Two taper roller bearings carry the pinion of a robot's elbow gear. This part keeps their outer rings apart.

- Both outer rings slide in one 35 mm bore, with their backs facing each other 13.5 mm apart.
- Each back is open to 27.2 mm and has a 0.5 mm rounded outer corner.
- A ring nut presses the stack together with up to 10 kN.
- Between the inner rings a second spacer, 19 mm outside, turns with the pinion. It is picked by length to set the preload.
- Gear oil has to reach both bearings.
- The stack is built on the bench and slides into the housing as one. 1,500 a year.

A plain sleeve does this, turned from C45 bar and left unhardened. It is 13.5 mm long. Preload is set on the inner spacer, so this one need not be matched to its bearings.

The outside is 34.96 mm: 0.04 mm of play lets it slide into the bore with the stack and still keeps it centred on the rings.

The bore is 29 mm. That is wider than the rings' 27.2 mm opening, so no edge stands in front of the rollers, and it leaves 5 mm of room for oil round the turning spacer. Inside the rounded corners it still bears on about 220 mm², so 10 kN presses with 45 MPa, which soft steel carries easily. The edges have 0.3 mm chamfers, so that no burr keeps a ring from seating.

The part in OpenSCAD (millimetres):

```openscad
// Short cup spacer.

$fn = 96;

SLIP = 0.04;  // play of a pilot, taken off the shaft
SHIM = 0.5;  // nominal; each is picked to set its mesh
J4_HYPOID = [70, 85, 88, 109];  // from the motor's face: the housing's shoulder, the neck's end, and the head's two ends
RING_NUT_Z = [30, 36];
PINION_BEARING = [15, 35, 11.75];
CUP_WIDTH = 10;

REAR_CUP_Z = RING_NUT_Z[1] + CUP_WIDTH;

function front_cup_z(hypoid) = hypoid[0] - SHIM - CUP_WIDTH;

// A turned ring from start to end, each corner chamfered.
module ring(outside, inside, start, end, chamfer) {
    r_out = outside / 2;
    r_in = inside / 2;
    rotate_extrude()
        polygon([
            [r_in + chamfer, start],
            [r_out - chamfer, start],
            [r_out, start + chamfer],
            [r_out, end - chamfer],
            [r_out - chamfer, end],
            [r_in + chamfer, end],
            [r_in, end - chamfer],
            [r_in, start + chamfer]
        ]);
}

module cup_spacer(hypoid) {
    ring(PINION_BEARING[1] - SLIP, 29, REAR_CUP_Z, front_cup_z(hypoid), chamfer = 0.3);
}

cup_spacer(J4_HYPOID);
```
